Two insulating wafers, each 1.2 mm thick, face each other in a small potentiometer. One part must hold them 5.4 mm apart and clamp them to the front flange. Angles run from the pin side.

- In front of the front wafer lies a 0.9 mm flange of radius 7.65 with a 0.4 mm rounded edge. Its face is free outside radius 5.2 at the clamping places.
- Both wafers have notches 2.4 mm wide at 60°, 120°, 240° and 300°, open outward from radius 7.35.
- A rotor lug and a fixed stop turn or stand inside, out to radius 7.6.
- Live leads and terminal heads, 0.4 mm high, cross both inner wafer faces within ±36°. They must not be touched.
- Outside diameter: 18.5 mm at most.
- Springs push the wafers apart with about 0.6 N.
- Dry indoor use; 2,000,000 a year.

The spring load is tiny, so accurate spacing and easy folding decide the part. It is stamped from 0.5 mm DC01 strip, rolled into a Ø16.5 ring and butt welded opposite the pins, then zinc plated. Soft steel takes the tight folds. The bore of Ø15.5 clears the stop by 0.15 mm.

The ring's 5.4 mm height sets the wafer spacing directly. Each rim has four tabs, 2.3 mm wide, which pass through the notches with 0.05 mm a side and stay straight until assembly. The front tabs fold over the flange with a 0.5 mm inside bend, to clear its rounded edge. The rear ones fold over the rear wafer with a 0.25 mm bend.

Within ±44° both rims are cut back by 1.6 mm. That leaves 1.2 mm of air over the terminal heads and a continuous band 2.2 mm high.

The model, in FreeCAD:

```python
"""Sleeve."""

from math import cos, radians, sin
import FreeCAD as App
import Part
from FreeCAD import Vector

ROW_PITCH = 5
TERMINAL_T = 0.4
WAFER_T = 1.2
WAFER_GAP = ROW_PITCH + TERMINAL_T
REAR_Z = -WAFER_T - WAFER_GAP  # printed face of the rear wafer
FLANGE_T = 0.9
SLEEVE_D, SLEEVE_T = 16.5, 0.5
SLEEVE_IN = SLEEVE_D / 2 - SLEEVE_T
TAB_ANGLES, TAB_W = (60, 120, 240, 300), 2.3
CUT_ANGLE, BAND_W = 44, 2.2  # both rims are cut back over the leads
SEAM = 0.04  # butt welded opposite the pins
RIMS = [(-WAFER_T, 1, FLANGE_T, 5.7, 0.5),
        (REAR_Z, -1, REAR_Z - WAFER_T, 6.2, 0.25)]
Z_AXIS = Vector(0, 0, 1)


def polar(r, angle):
    return r * cos(radians(angle)), r * sin(radians(angle))


def tab_plan(tip, angle):
    w, z = TAB_W / 2, -SLEEVE_D
    start, end = Vector(tip + w, w, z), Vector(tip + w, -w, z)
    outline = Part.Wire([
        Part.Arc(start, Vector(tip, 0, z), end).toShape(),
        Part.makePolygon([end, Vector(SLEEVE_D, -w, z), Vector(SLEEVE_D, w, z), start]),
    ])
    plan = Part.Face(outline).extrude(Vector(0, 0, 2 * SLEEVE_D))
    return plan.rotated(Vector(0, 0, 0), Z_AXIS, angle)


t = SLEEVE_T
# a strip rolled into a ring, which spaces the wafers
base = Vector(0, 0, REAR_Z)
sleeve = Part.makeCylinder(SLEEVE_D / 2, WAFER_GAP, base)
sleeve = sleeve.cut(Part.makeCylinder(SLEEVE_IN, WAFER_GAP, base))
sleeve = sleeve.cut(
    Part.makeBox(SLEEVE_D, SEAM, 2 * WAFER_GAP,
                 Vector(-SLEEVE_D, -SEAM / 2, REAR_Z - WAFER_GAP / 2))
)

for rim, way, face, tip, fold in RIMS:
    # cut back over the leads
    centre = Vector(0, 0, rim)
    sector = Part.Face(Part.makePolygon([
        centre,
        Vector(*polar(SLEEVE_D, -CUT_ANGLE), rim),
        Vector(*polar(SLEEVE_D, CUT_ANGLE), rim),
        centre,
    ]))
    sleeve = sleeve.cut(sector.extrude(Vector(0, 0, -way * (WAFER_GAP - BAND_W) / 2)))

    # four tabs pass the wafer and are folded inward
    r, z = SLEEVE_IN - fold, face - way * fold
    inner_x, inner_z = polar(fold, way * 45)
    outer_x, outer_z = polar(fold + t, way * 45)
    inner_start, inner_end = Vector(SLEEVE_IN, 0, z), Vector(r, 0, face)
    outer_start, outer_end = Vector(r, 0, face + way * t), Vector(SLEEVE_IN + t, 0, z)
    profile = Part.Wire([
        Part.Arc(inner_start, Vector(r + inner_x, 0, z + inner_z), inner_end).toShape(),
        Part.makePolygon([
            inner_end,
            Vector(tip / 2, 0, face),
            Vector(tip / 2, 0, face + way * t),
            outer_start,
        ]),
        Part.Arc(outer_start, Vector(r + outer_x, 0, z + outer_z), outer_end).toShape(),
        Part.makePolygon([
            outer_end,
            Vector(SLEEVE_IN + t, 0, rim),
            Vector(SLEEVE_IN, 0, rim),
            inner_start,
        ]),
    ])
    folded = Part.Face(profile).revolve(Vector(0, 0, 0), Z_AXIS, 360)
    tabs = [folded.common(tab_plan(tip, a)) for a in TAB_ANGLES]
    sleeve = sleeve.fuse(tabs)

result = sleeve
Part.show(result)
```
